- Joins the GPS case of a drone to the top of its mast, square and facing forward.
- Mast: 5 mm aluminium rod. A flat on its rear side, 1.7 mm from the axis and 4 mm long, has its middle 4 mm below the rod's end.
- Case: flat floor 1.4 mm thick, with 2.4 mm holes at 7.25 mm radius, at 35°, 145° and 270° anticlockwise from forward. M2 x 4 screws come down through them.
- The case's cable leaves its floor on the left, from 12.8 mm off the axis outward.
- Load: 35 g at 3 g, so about 1 N sideways.
- A compass sits a few millimetres above: no magnetic metal.
- 2,000 a year.

Two things have to meet here: a rod that needs a deep, narrow grip and a case that needs a broad seat. The head is therefore a 9 mm collar under a 20 mm flange, turned from 6061 bar, which leaves the compass alone. At 10 mm radius the flange stays 2.8 mm clear of the cable opening.

The socket is 5.1 mm wide and 8 mm deep, closed at the top so that the rod's end sets the height. An M3 grub screw enters from the rear, 4 mm above the collar's lower face, and meets the middle of the rod's flat. The collar's wall is 1.95 mm there, nearly four turns of thread; a slimmer collar would soon have too few.

The flange is 2.5 mm thick and tapped right through for the three M2 screws, which reach 2.6 mm below the case floor. Their uneven angles allow only one position of the case. The socket's mouth and the lower edges of collar and flange have 0.5 mm chamfers.

The model, in OpenSCAD:

```openscad
// Mast head.

$fn = 96;

EDGE = 0.5;
ROD_BORE = 5.1;
GRUB_D = 3;
HEAD_D = 20;
HEAD_T = 2.5;
HEAD_H = 11;
COLLAR_D = 9;
HEAD_PCD = 14.5;
HEAD_SOCKET = 8;
HEAD_GRUB_Z = 4;
HEAD_ANGLES = [35, 145, 270];  // uneven, so that the case fits one way only; the screws' heads stand clear of the GPS receiver under the case's circuit board

eps = 0.01;

r = HEAD_D / 2;
collar = COLLAR_D / 2;
bore = ROD_BORE / 2;

module head() {
    difference() {
        rotate_extrude()
            polygon([
                [bore + EDGE, 0],
                [collar - EDGE, 0],
                [collar, EDGE],
                [collar, HEAD_H - HEAD_T],
                [r - EDGE, HEAD_H - HEAD_T],
                [r, HEAD_H - HEAD_T + EDGE],
                [r, HEAD_H],
                [0, HEAD_H],
                [0, HEAD_SOCKET],
                [bore, HEAD_SOCKET],
                [bore, EDGE]
            ]);

        for (angle = HEAD_ANGLES)
            rotate(angle)
                translate([HEAD_PCD / 2, 0, HEAD_H - HEAD_T - eps])
                    cylinder(d = 2, h = HEAD_T + 2 * eps);

        translate([0, 0, HEAD_GRUB_Z])
            rotate([0, -90, 0])
                cylinder(d = GRUB_D, h = r);
    }
}

head();
```
